Two people lower a robot of up to 65 kg onto a steel beam. Its hanger has a 5 mm thick cheek at each side that hooks over the beam. One guide on the beam's front face steers each cheek into place and supports its lower end.

Measured from the cheek's inner face in its right place (x outward) and the beam's top (z up):

- The beam's front face runs from z 0 to −60, and inward from the cheek.
- The cheek must end up within 1 mm of its place, after landing as much as 20 mm too far inward.
- Below the beam, from z −72 to −135, the cheek's rear edge stands 8 mm in front of the plane of the beam's face. It needs a rest there, as low as possible.
- Loads: 640 N down on the guide while the robot is lowered; then 400 N backward at the rest.
- Mine air, knocks. 200 a year.

One flat plate can do both jobs if its thickness fills the 8 mm between beam face and cheek edge. So I cut it by laser from 8 mm S235 and weld it to the beam.

Its upright guiding edge stands 1 mm inside the cheek. Above that the edge slopes inward by 21 mm over 36 mm of height, so a cheek that lands 20 mm off slides out to its place. The slope is steep enough for the weight to do the work.

Below the beam the plate runs on to z −133. There a foot, 28 mm high, reaches 12 mm past the guiding edge and so behind the whole 5 mm cheek. The 400 N acts about 59 mm below the beam's lower edge. The plate is 44 mm wide there, so the bending stress is 400 × 59 / 469 = 50 MPa.

All outer corners are rounded, and the piece is tumbled, because hands come near it at every lift.

CAD program (CadQuery, mm):

```python
"""Hanger guide. Its taper centres a cheek, and its foot takes the cheek's heel. x runs outward from its guiding edge, y up from the beam's top."""

import cadquery as cq

BEAM_H = 60
BEAM_TOP = 783
CHEEK_LOW = 648
GUIDE_T = 8
GUIDE_W = 44
GUIDE_TAPER = (21, 36)
HEEL = (12, 28)

low = CHEEK_LOW - BEAM_TOP + 2
corners = [
    (-GUIDE_W, 0, 3),
    (-GUIDE_W, -BEAM_H - 15, 10),
    (-GUIDE_W / 2, low, 6),
    (HEEL[0], low, 3),
    (HEEL[0], low + HEEL[1], 3),
    (0, low + HEEL[1], 4),
    (0, -GUIDE_TAPER[1], 10),
    (-GUIDE_TAPER[0], 0, 3),
]

guide = cq.Workplane("XY").polyline([c[:2] for c in corners]).close().extrude(GUIDE_T)
for x, y, radius in corners:
    guide = guide.edges(cq.selectors.NearestToPointSelector((x, y, GUIDE_T / 2))).fillet(radius)

result = guide
```
